A cabinet door on a field machine needs a seal against rain and dust.

- The door opening is L-shaped. From its lower front corner, in mm (rearward, up): (0, 0), (210, 0), (210, 127), (391, 127), (391, 192), (0, 192).
- The seal sits on a flat steel ledge that reaches 8 mm in from the opening's edge. A bend of 1.2 mm inside radius runs along the outer side of that ledge.
- The door presses with the 1.5 mm thick edge of a folded flange, 2 to 3.5 mm in from the opening's edge. Shut, that edge stands 4.5 mm above the ledge. At the L's inside corner the flange is missing for 29 mm: from 208 to 237 mm rearward, along the edge that lies 127 mm up.
- One small latch closes the door by hand, so the seal has to yield easily.
- Half are for left-hand cabinets and half for right-hand ones, which mirror each other.
- 100 a year. They are replaced in the field.

A narrow steel edge and a light latch call for soft foam. At 6 mm thick it is pressed in by 1.5 mm, a quarter of its thickness, which takes up an uneven door without much force at the latch.

The ring is cut in one piece, so there is no butt joint to leak. Its outline begins 1.2 mm in from the opening's edge, where the ledge's bend ends and the flat begins, and it runs to the ledge's inner edge. The band is thus 6.8 mm wide. The door's edge lands 0.8 mm from its outer side, with 4.5 mm of foam left inside. Corners have a radius of 1 mm.

At the L's inside corner the door has no edge for 29 mm, so nothing presses the foam there, and rain and dust get in over it. The ring can't make up for that, so the door's designer is asked to close the gap: a 32 mm piece of the same folded flange, 1.5 mm thick, welded in from 205 to 237 mm rearward with its edge level with the rest. The extra 3 mm cover the end of the flange that comes up from below, which a 29 mm piece would touch only at a corner. The ring keeps its full width round this corner, so the added edge also lands 0.8 mm from its outer side. On a door without that piece, the seal is open there.

It is laser-cut from self-adhesive sheet, which needs no die at 100 a year, and staff can peel it off and stick on a new one. One face is sticky, so the L is handed: the sheet is turned over for half of the rings.

The part in FreeCAD (millimetres):

```python
"""Rear gasket.

x runs rearward and y up from the cabinet's lower front corner; the opening's lower front corner lies at (22, 22).
"""

import math
import FreeCAD as App
import Part
from FreeCAD import Vector

HOUSING_TOP = 345
CABINET_Y = {"front": (-398, -43), "rear": (-41, 409)}
SKIN = 1.2
GASKET_T = 6
OPENING = {"front": [(-386, 353), (-52, 353), (-52, 567), (-386, 567)],
           "rear": [(-19, 367), (191, 367), (191, 494), (372, 494), (372, 559), (-19, 559)]}
JAMB_LIP = 8


def shifted(points, by):
    """A square-cornered outline of points, moved to its left."""
    steps = list(zip(points, points[1:] + points[:1]))
    lefts = [((a[1] - b[1]) / math.dist(a, b), (b[0] - a[0]) / math.dist(a, b)) for a, b in steps]
    before, after = lefts[-1:] + lefts[:-1], lefts
    return [(p[0] + by * (m[0] + n[0]), p[1] + by * (m[1] + n[1])) for p, m, n in zip(points, before, after)]


def inset(corners, by, r=1):
    """A block of the gasket's thickness within the corners, its upright edges rounded."""
    points = [Vector(x, y, 0) for x, y in shifted(corners, by)]
    block = Part.Face(Part.makePolygon(points + points[:1])).extrude(Vector(0, 0, GASKET_T))
    upright = [e for e in block.Edges if e.BoundBox.ZLength > GASKET_T / 2]
    return block.makeFillet(r, upright)


def cabinet_datum(end):
    """The move that brings the cabinet's lower front corner to the piece's origin."""
    return Vector(-CABINET_Y[end][0], -HOUSING_TOP, 0)


end = "rear"

ring = inset(OPENING[end], SKIN).cut(inset(OPENING[end], JAMB_LIP))

result = ring.translated(cabinet_datum(end))
Part.show(result)
```
